Please hold the gear motor of an ankle drive in line with the worm that it turns.

The datum is the point on the frame's floor below the motor's front face; x points to the worm. The motor's axis lies along x, 70 mm above the floor. Its gear head is 36 mm across, with a centring boss 22 mm in diameter and 2.5 high, and four M3 threads on a 28 mm circle, at 45° to the vertical. Motor and head weigh 0.41 kg and reach 97 mm back.

Ahead of the face a jaw coupling, 20 mm across, runs from x = 7 to 37 on the same axis. Near the floor the gear case begins at x = 43. The floor can take M5 threads anywhere within 40 mm of the centre line. A bar passes overhead at 128 mm.

Reaction torque is 2.1 N m about x at the drive's limit, either way. The space is dry and enclosed. 250 a year.

An angle from one piece of 3 mm 5052-H32 does it, cut by laser and bent once with a 4 mm inside radius. The motor's face lies against the back of the upright. The foot runs forward under the coupling and ends at x = 34, short of the gear case.

The upright is 50 mm wide and 92 high, rounded at the top. A 22.2 mm bore takes the boss and sets the motor's axis. The four 3.4 mm screw holes leave only 1.2 mm of metal to that bore, so they are drilled after cutting.

Two M5 screws at x = 24, 34 mm apart, hold the foot. The 2.1 N m reaction puts 2.1/0.034 = 62 N on each. The motor's weight, about 45 mm behind the plate, bends the upright with 0.18 N m: 2.4 MPa, so knocks in transport have ample margin. The jaw coupling takes up what misalignment the bend leaves.

CAD program (CadQuery, mm):

```python
"""Motor bracket."""

import cadquery as cq

AXIS_Z = 114
SHEET = 2
CENTRES = 40
BRACKET_T, BRACKET_W, BRACKET_FOOT, BRACKET_BOLT = 3, 50, 34, (24, 17)
BRACKET_BEND = 4  # inside radius
MOTOR_D = 36  # gearbox diameter
MOTOR_BOSS = 22  # centring boss diameter
MOTOR_PCD = 28  # bolt circle
MOTOR_N = 4  # tapped holes

FLOOR = 2 * SHEET  # top of the frame's floor
BRACKET_BOLTS = [(BRACKET_BOLT[0], side * BRACKET_BOLT[1]) for side in (-1, 1)]
WORM_Z = AXIS_Z - CENTRES
MOTOR_H = WORM_Z - FLOOR
BRACKET_H = MOTOR_H + MOTOR_D / 2 + 4
BEND_END = BRACKET_T + BRACKET_BEND

bracket = (
    cq.Workplane("XZ")
    .moveTo(BRACKET_FOOT, 0)
    .lineTo(BEND_END, 0)
    .tangentArcPoint((0, BEND_END), relative=False)
    .lineTo(0, BRACKET_H)
    .lineTo(BRACKET_T, BRACKET_H)
    .lineTo(BRACKET_T, BEND_END)
    .tangentArcPoint((BEND_END, BRACKET_T), relative=False)
    .lineTo(BRACKET_FOOT, BRACKET_T)
    .close()
    .extrude(BRACKET_W / 2, both=True)
    .faces(">Z")
    .edges("|X")
    .fillet(MOTOR_D / 2)
)

bracket = (
    bracket.copyWorkplane(cq.Workplane("YZ", origin=(0, 0, MOTOR_H)))
    .circle((MOTOR_BOSS + 0.2) / 2)
    .cutBlind(BRACKET_T)
    .copyWorkplane(cq.Workplane("YZ", origin=(0, 0, MOTOR_H)))
    .polarArray(MOTOR_PCD / 2, 45, 360, MOTOR_N)
    .circle(3.4 / 2)
    .cutBlind(BRACKET_T)
    .copyWorkplane(cq.Workplane("XY"))
    .pushPoints(BRACKET_BOLTS)
    .circle(5.5 / 2)
    .cutBlind(BRACKET_T)
)

result = bracket
```
